The main body of a small position servo stands in a plate opening of 41.5 x 20.5 mm, between covers that meet it 3 and 27.2 mm above the base; heights are from there, lengths from the body's centre. On its centre line it holds, each within 0.03 mm, a 17 mm motor at -9.95 (face at 22.7, 5 mm boss, 3.84 mm pinion up to 26.1); a 2 mm pin at -10.45, within a wheel hub bored 7.6 mm up to 29.35; a 5 mm bush at -0.95, where a 15.4 mm wheel drops in from above to 24.4; and a 6 x 12 x 3 mm bearing at 10.25, underside at 25.7, pushed sideways by 240 N. A potentiometer's 3 mm shaft rises through that bearing, four 2 mm screws pass on 36.2 x 15.2 mm centres, and 100,000 are needed a year.

The motor and the lower seats of all the gears sit on one deck, 1.3 mm thick, so one moulding fixes all four positions. Glass-filled PBT is stiff and holds its size. The mould cores the body from both sides of the deck, with 1.2 mm walls below it and 0.5 degrees of draft.

The 2 mm pin stands where the motor pinion turns, so a hood 7 mm across covers the pinion and carries the pin in a boss above it. The hood is cut open toward the middle, or the 15.4 mm wheel could not drop past it.

The bearing sits on a hollow spigot of 5.98 mm. Its load acts 1.5 mm above the shoulder: 240 x 1.5 / 19 mm³ = 19 MPa before the notch. A conical foot, 11 mm wide and cut back round the wheel, and ribs to both walls lead this into the deck. The motor's boss is centred in a 5.02 mm hole.

CAD program (FreeCAD, mm):

```python
"""Middle case."""

import math
import FreeCAD as App
import Part
from FreeCAD import Vector

CASE_L, CASE_W, CORNER_R = 41, 20, 1.0
LOWER_SEAM = 3
UPPER_SEAM = 27.2
COVER_L, COVER_W = 40.8, 19.8
DRAFT, COVER_DRAFT, SHUT_DRAFT = 0.5, 1, 3
CENTRES_1, CENTRES_2, CENTRES_4 = 9, 9.5, 11.2  # from the long pin to the motor, the short pin and the output
STAGE_1 = (0.3, 10, 50, 0.4, CENTRES_1, 0.07)
STAGE_2 = (0.3, 11, 52, 0.45, CENTRES_2, 0.06)
STAGE_4 = (0.5, 11, 33, 0.48, CENTRES_4, 0.04)
PRESSURE_ANGLE, PINION_BACKLASH = 20, 0.01  # the wheel takes the rest
OUTPUT_X = 10.25
MIDDLE_X = OUTPUT_X - CENTRES_4
MOTOR_X, SECOND_X = MIDDLE_X - CENTRES_1, MIDDLE_X - CENTRES_2
WHEEL_4_Z = (27.1, 32.4)
PIN_D = 2
BUSH_D = 5
BUSH_PRESS = 0.04
CHAMFER, SMALL_CHAMFER = 0.3, 0.1
LOWER_BEARING, LOWER_BEARING_Z = (6, 12, 3), 25.7  # MR126: of its static 295 N, a stall asks 240
RELIEF = 0.2
SPIGOT_D = LOWER_BEARING[0] - 0.02
SHOULDER_D = 6.6
KEY_Z = LOWER_BEARING_Z + LOWER_BEARING[2] + RELIEF
WALL = 1.2
COVER_WALL = 0.95
FLOOR_T = 1.0
INSIDE_R = 0.5
LIP_T, LIP_H, LIP_PLAY = 0.8, 0.7, 0.05
LIP_END_X = 6  # beside the output gear the lip ends
REGISTER_X, REGISTER_Y, REGISTER_H = 17.6, 2.5, 1.5  # beyond this x and y it stands again, higher, in both corners
DECK_Z, DECK_RIB_H, WHEEL_ROOM = (22.7, 24), 1.4, 0.22
SCREW_X = 18.1
SCREW_Y = 7.6
SCREW_D = 2
SCREW_PLACES = [(i * SCREW_X, j * SCREW_Y) for i in (-1, 1) for j in (-1, 1)]
SCREW_HOLE_D = 2.2
PILOT_D = 1.7
POST_R = 2.1
COVER_POST_R = 1.95
SHORT_PIN_Z = 27.5
PIN_PRESS = 0.02
HOOD_D, HOOD_ROOM_TOP, HOOD_GAP = 7, 26.5, 0.12  # over the motor pinion
PIN_BOSS_D, PIN_BOSS_TOP = 4.2, 29.1
SPIGOT_TOP, POT_HOLE_D = 28.5, 3.3
SPIGOT_FOOT, SPIGOT_FOOT_GAP = (11, 9), 0.35  # across it on the deck and at the ribs' top, and its gap to the first wheel
WEB_T, WEB_Z = 0.9, 14  # cross wall beside the motor
LEDGE_XS, LEDGE_Y, LEDGE_T = (-3, 11), 6.9, 1.0  # ribs on whose ends the board seats
MOTOR_D = 17
MOTOR_PILOT_D = 5.02
MOTOR_SCREW_Y = 6
MOTOR_SCREW_HOLE = 1.8
MOTOR_SCREW_SEAT = DECK_Z[1] - RELIEF
POT_SIDE, POT_H, POT_COLLAR_D, POT_COLLAR_H = 11, 4.5, 4.5, 0.8
POT_RIB_L = 7
POT_RIB_H = 2.5
POT_SCREW_X, POT_SCREW_Y = OUTPUT_X - POT_SIDE / 2 - LIP_PLAY - SCREW_D, 2.5
BOARD_TOP = 3.2  # half a millimetre under the motor's moulded end cap
RELIEF_NECK = (5.6, 3.6)


def lean(height, degrees):
    return height * math.tan(math.radians(degrees))


def edges_at(part, z):
    return [e for e in part.Edges if abs(e.BoundBox.ZMin - z) < 1e-3 and abs(e.BoundBox.ZMax - z) < 1e-3]


def involute(angle):
    return math.tan(angle) - angle


def wheel_of(stage):
    """Its shift is what the centres leave after the pinion's."""
    module, pinion_teeth, teeth, pinion_shift, centres, backlash = stage
    pressure, mean_teeth = math.radians(PRESSURE_ANGLE), (pinion_teeth + teeth) / 2
    working = math.acos(module * mean_teeth * math.cos(pressure) / centres)
    both_shifts = mean_teeth * (involute(working) - involute(pressure)) / math.tan(pressure)
    return module, teeth, round(both_shifts - pinion_shift, 2), round(backlash - PINION_BACKLASH, 2)


def tip_d(gear):
    module, teeth, shift, _ = gear
    return module * (teeth + 2 + 2 * shift)


def outline(corner, z):
    """A wire with four like corners, from the arc points of the one at +x +y, clockwise."""
    corners = []
    for i, j in ((1, 1), (1, -1), (-1, -1), (-1, 1)):
        points = [Vector(i * x, j * y, z) for x, y in corner]
        corners.append(points if i == j else points[::-1])
    edges = []
    for points, following in zip(corners, corners[1:] + corners[:1]):
        for k in range(0, len(points) - 2, 2):
            edges.append(Part.Arc(points[k], points[k + 1], points[k + 2]).toShape())
        edges.append(Part.LineSegment(points[-1], following[0]).toShape())
    return Part.Wire(edges)


def rounded_rectangle(length, width, radius, z):
    x, y = length / 2 - radius, width / 2 - radius
    middle = radius * math.sqrt(0.5)
    return outline([(x, y + radius), (x + middle, y + middle), (x + radius, y)], z)


def box(x, y, z, length, width, height):
    """A box centred on x and y that stands on z."""
    return Part.makeBox(length, width, height, Vector(x - length / 2, y - width / 2, z))


def drafted_box(x, y, length, width, z, end_z):
    """A box that narrows from z to end_z."""
    draft = lean(abs(end_z - z), DRAFT)
    start = outline([(length / 2, width / 2)], z)
    end = outline([(length / 2 - draft, width / 2 - draft)], end_z)
    return Part.makeLoft([start, end], True, True).translated(Vector(x, y, 0))


def chamber(length, width, post_r, z, inset=0.0, draft=0.0):
    """The room between the four screw posts; the draft also takes from its corner radii."""
    x, y = length / 2 - inset - draft, width / 2 - inset - draft
    post, post_r, corner_r = Vector(SCREW_X, SCREW_Y, 0), post_r + inset + draft, INSIDE_R - draft
    reach = post_r + corner_r
    centre_1 = Vector(SCREW_X - math.sqrt(reach**2 - (y - corner_r - SCREW_Y) ** 2), y - corner_r, 0)
    centre_2 = Vector(x - corner_r, SCREW_Y - math.sqrt(reach**2 - (x - corner_r - SCREW_X) ** 2), 0)
    to_1, to_2 = (centre_1 - post) * (1 / reach), (centre_2 - post) * (1 / reach)

    def between(centre, radius, a, b):
        middle = a + b
        return centre + middle * (radius / middle.Length)

    points = [
        centre_1 + Vector(0, corner_r, 0),
        between(centre_1, corner_r, Vector(0, 1, 0), to_1 * -1),
        post + to_1 * post_r,
        between(post, post_r, to_1, to_2),
        post + to_2 * post_r,
        between(centre_2, corner_r, to_2 * -1, Vector(1, 0, 0)),
        centre_2 + Vector(corner_r, 0, 0),
    ]
    return outline([(p.x, p.y) for p in points], z)


def gear_chamber(z, inset=0.0, draft=0.0):
    return chamber(COVER_L - 2 * COVER_WALL, COVER_W - 2 * COVER_WALL, COVER_POST_R, z, inset, draft)


def motor_chamber(z, inset=0.0, draft=0.0):
    return chamber(CASE_L - 2 * WALL, CASE_W - 2 * WALL, POST_R, z, inset, draft)


def chamfered_lip(height):
    lip = Part.Face(gear_chamber(UPPER_SEAM, LIP_PLAY)).extrude(Vector(0, 0, height))
    return lip.makeChamfer(CHAMFER, edges_at(lip, UPPER_SEAM + height))


def first_wheel_way():
    """The room through which the first wheel drops onto its pin; it opens the hood toward the motor pinion."""
    at_deck = tip_d(wheel_of(STAGE_1)) + 2 * HOOD_GAP
    at_roof = at_deck + 2 * lean(HOOD_ROOM_TOP - DECK_Z[1], SHUT_DRAFT)
    way = Part.makeCone(at_deck / 2, at_roof / 2, HOOD_ROOM_TOP - DECK_Z[1], Vector(MIDDLE_X, 0, DECK_Z[1]))
    return way.fuse(Part.makeCylinder(at_roof / 2, PIN_BOSS_TOP - HOOD_ROOM_TOP, Vector(MIDDLE_X, 0, HOOD_ROOM_TOP)))


def registers():
    """The lip's two corners beyond the output gear; they bear on the top cover's screw posts and take the gears' side force."""
    corners = Part.makeBox(CASE_L, CASE_W, REGISTER_H, Vector(REGISTER_X, -CASE_W / 2, UPPER_SEAM))
    corners = corners.cut(Part.makeBox(2 * CASE_L, 2 * REGISTER_Y, REGISTER_H, Vector(0, -REGISTER_Y, UPPER_SEAM)))
    return chamfered_lip(REGISTER_H).common(corners)


def spigot_foot():
    """The cone that leads the lower bearing's load into deck and ribs, cut back round the first wheel."""
    room = tip_d(wheel_of(STAGE_1)) / 2 + SPIGOT_FOOT_GAP
    foot = Part.makeCone(SPIGOT_FOOT[0] / 2, SPIGOT_FOOT[1] / 2, DECK_RIB_H, Vector(OUTPUT_X, 0, DECK_Z[1]))
    return foot.cut(Part.makeCone(room, room + lean(DECK_RIB_H, COVER_DRAFT), DECK_RIB_H, Vector(MIDDLE_X, 0, DECK_Z[1])))


under, deck = DECK_Z
half = (UPPER_SEAM - LOWER_SEAM) / 2
draft = lean(UPPER_SEAM - LOWER_SEAM, DRAFT)
case = Part.makeLoft([
    rounded_rectangle(CASE_L, CASE_W, CORNER_R, LOWER_SEAM),
    rounded_rectangle(CASE_L - 2 * draft, CASE_W - 2 * draft, CORNER_R - draft, UPPER_SEAM),
], True, True)

# Lip that locates the top cover, sunken deck and motor chamber
top = UPPER_SEAM + REGISTER_H
lip = chamfered_lip(LIP_H).cut(Part.makeBox(CASE_L, CASE_W, LIP_H, Vector(LIP_END_X, -CASE_W / 2, UPPER_SEAM)))
case = case.fuse([lip] + registers().Solids).removeSplitter()
case = case.cut(Part.makeLoft([
    gear_chamber(top, LIP_PLAY + LIP_T),
    gear_chamber(deck, LIP_PLAY + LIP_T, lean(top - deck, DRAFT)),
], True, True))
case = case.cut(Part.makeLoft([
    motor_chamber(LOWER_SEAM),
    motor_chamber(under, 0, lean(under - LOWER_SEAM, DRAFT)),
], True, True))

# Room in the wall for the second wheel and the output gear
for x, stage, floor in ((SECOND_X, STAGE_2, deck), (OUTPUT_X, STAGE_4, WHEEL_4_Z[0] - 2 * RELIEF)):
    radius = tip_d(wheel_of(stage)) / 2 + WHEEL_ROOM
    case = case.cut(Part.makeCone(radius, radius + lean(top - floor, DRAFT), top - floor, Vector(x, 0, floor)))

# Under the deck: cross wall, ledges for the board, floor of the bush's seat, holes for the motor's screws
web = drafted_box(MOTOR_X + MOTOR_D / 2 + RELIEF + WEB_T / 2, 0, WEB_T + 2 * lean(under - WEB_Z, DRAFT), CASE_W - WALL, under, WEB_Z)
case = case.fuse(web).removeSplitter()
lip_room = box(0, 0, LOWER_SEAM, CASE_L, CASE_W - 2 * (WALL + lean(LIP_H + RELIEF, DRAFT)), LIP_H + RELIEF)
lip_room = lip_room.cut(box(0, 0, LOWER_SEAM, CASE_L, CASE_W - 2 * (WALL + LIP_T + RELIEF), LIP_H + RELIEF))
ledges = []
for x in LEDGE_XS:
    for side in (-1, 1):
        ledge = drafted_box(
            x,
            side * (LEDGE_Y + (CASE_W - WALL) / 2) / 2,
            LEDGE_T + lean(under - BOARD_TOP, DRAFT),
            (CASE_W - WALL) / 2 - LEDGE_Y + 2 * lean(under - BOARD_TOP, DRAFT),
            under,
            BOARD_TOP,
        )
        ledges.append(ledge.cut(lip_room))
case = case.fuse(ledges).removeSplitter()
bush_floor = Part.makeCylinder(BUSH_D / 2 + CHAMFER, FLOOR_T, Vector(MIDDLE_X, 0, under - FLOOR_T))
bush_floor = bush_floor.cut(Part.makeCylinder(MOTOR_D / 2 + RELIEF, FLOOR_T, Vector(MOTOR_X, 0, under - FLOOR_T)))
case = case.fuse(bush_floor).removeSplitter()
for y in (-MOTOR_SCREW_Y, MOTOR_SCREW_Y):
    case = case.cut(Part.makeCylinder(MOTOR_SCREW_HOLE / 2, deck - under, Vector(MOTOR_X, y, under)))
    case = case.cut(Part.makeCylinder(MOTOR_SCREW_HOLE, deck - MOTOR_SCREW_SEAT, Vector(MOTOR_X, y, MOTOR_SCREW_SEAT)))

# Hood over the motor pinion, with the seat of the short pin above it and the motor's pilot below
hood = Part.makeCone(HOOD_D / 2, HOOD_D / 2 - lean(SHORT_PIN_Z - deck, SHUT_DRAFT), SHORT_PIN_Z - deck, Vector(SECOND_X, 0, deck))
pin_boss = Part.makeCylinder(PIN_BOSS_D / 2, PIN_BOSS_TOP - SHORT_PIN_Z, Vector(SECOND_X, 0, SHORT_PIN_Z))
case = case.fuse(hood).fuse(pin_boss).removeSplitter()
case = case.cut(Part.makeCylinder((PIN_D - PIN_PRESS) / 2, PIN_BOSS_TOP - SHORT_PIN_Z, Vector(SECOND_X, 0, SHORT_PIN_Z)))
case = case.cut(Part.makeCylinder(MOTOR_PILOT_D / 2, deck - under, Vector(MOTOR_X, 0, under)))
case = case.cut(Part.makeCone(
    MOTOR_PILOT_D / 2,
    MOTOR_PILOT_D / 2 - lean(HOOD_ROOM_TOP - deck, SHUT_DRAFT),
    HOOD_ROOM_TOP - deck,
    Vector(MOTOR_X, 0, deck),
))
case = case.cut(first_wheel_way())

# Seat of the lower bush
case = case.cut(Part.makeCylinder((BUSH_D - BUSH_PRESS) / 2, deck - under, Vector(MIDDLE_X, 0, under)))
case = case.cut(Part.makeCone((BUSH_D - BUSH_PRESS) / 2, BUSH_D / 2 + SMALL_CHAMFER, RELIEF, Vector(MIDDLE_X, 0, deck - RELIEF)))

# Spigot of the lower bearing, on a broad foot and ribbed to both walls
spigot = Part.makeCylinder(SHOULDER_D / 2, LOWER_BEARING_Z - deck, Vector(OUTPUT_X, 0, deck))
spigot = spigot.fuse(Part.makeCylinder(SPIGOT_D / 2, SPIGOT_TOP - deck, Vector(OUTPUT_X, 0, deck))).removeSplitter()
spigot = spigot.makeChamfer(CHAMFER, edges_at(spigot, SPIGOT_TOP))
spigot = spigot.makeFillet(SMALL_CHAMFER, [
    e for e in edges_at(spigot, LOWER_BEARING_Z)
    if isinstance(e.Curve, Part.Circle) and abs(e.Curve.Radius - SPIGOT_D / 2) < 1e-3
])
case = case.fuse(spigot_foot()).removeSplitter()
case = case.fuse(box(OUTPUT_X, 0, deck, WALL, CASE_W - 2 * WALL, DECK_RIB_H)).removeSplitter()
case = case.fuse(spigot).removeSplitter()
case = case.cut(Part.makeCone(POT_HOLE_D / 2 + lean(KEY_Z - under, DRAFT), POT_HOLE_D / 2, KEY_Z - under, Vector(OUTPUT_X, 0, under)))
case = case.cut(Part.makeCylinder(POT_COLLAR_D / 2 + LIP_PLAY, POT_COLLAR_H + RELIEF, Vector(OUTPUT_X, 0, under)))

# Two ribs that keep the potentiometer from turning, and the boss of its screw
ribs = box(OUTPUT_X, 0, under - POT_RIB_H, POT_RIB_L, POT_SIDE + 2 * (WEB_T + SMALL_CHAMFER), POT_RIB_H)
ribs = ribs.fuse(box(LEDGE_XS[1], 0, under - POT_RIB_H, WEB_T, CASE_W - WALL, POT_RIB_H))
ribs = ribs.cut(box(0, 0, under - POT_RIB_H, CASE_L, POT_SIDE + 2 * SMALL_CHAMFER, POT_RIB_H)).removeSplitter()
case = case.fuse(ribs.Solids).removeSplitter()
boss_r, boss_h = SCREW_D, POT_H - RELIEF
boss_foot = Vector(POT_SCREW_X, POT_SCREW_Y, under - boss_h)
case = case.fuse(Part.makeCone(boss_r - lean(boss_h, DRAFT), boss_r, boss_h, boss_foot)).removeSplitter()
case = case.cut(Part.makeCone(PILOT_D / 2, PILOT_D / 2 - lean(boss_h, DRAFT), boss_h + deck - under, boss_foot))

# Holes of the case screws, cored from both ends
for x, y in SCREW_PLACES:
    wide = SCREW_HOLE_D / 2 + lean(half, DRAFT)
    case = case.cut(Part.makeCone(SCREW_HOLE_D / 2, wide, half, Vector(x, y, LOWER_SEAM + half)))
    case = case.cut(Part.makeCone(wide, SCREW_HOLE_D / 2, half, Vector(x, y, LOWER_SEAM)))

# Notch for the strain relief
neck_w, neck_h = RELIEF_NECK
foot_y, head_y = (neck_w + lean(neck_h, DRAFT)) / 2, (neck_w - lean(neck_h, DRAFT)) / 2
notch = Part.Face(Part.makePolygon([
    Vector(CASE_L / 2, -foot_y, LOWER_SEAM),
    Vector(CASE_L / 2, foot_y, LOWER_SEAM),
    Vector(CASE_L / 2, head_y, LOWER_SEAM + neck_h),
    Vector(CASE_L / 2, -head_y, LOWER_SEAM + neck_h),
    Vector(CASE_L / 2, -foot_y, LOWER_SEAM),
]))
case = case.cut(notch.extrude(Vector(-2 * WALL, 0, 0)))

result = case.removeSplitter()
Part.show(result)
```
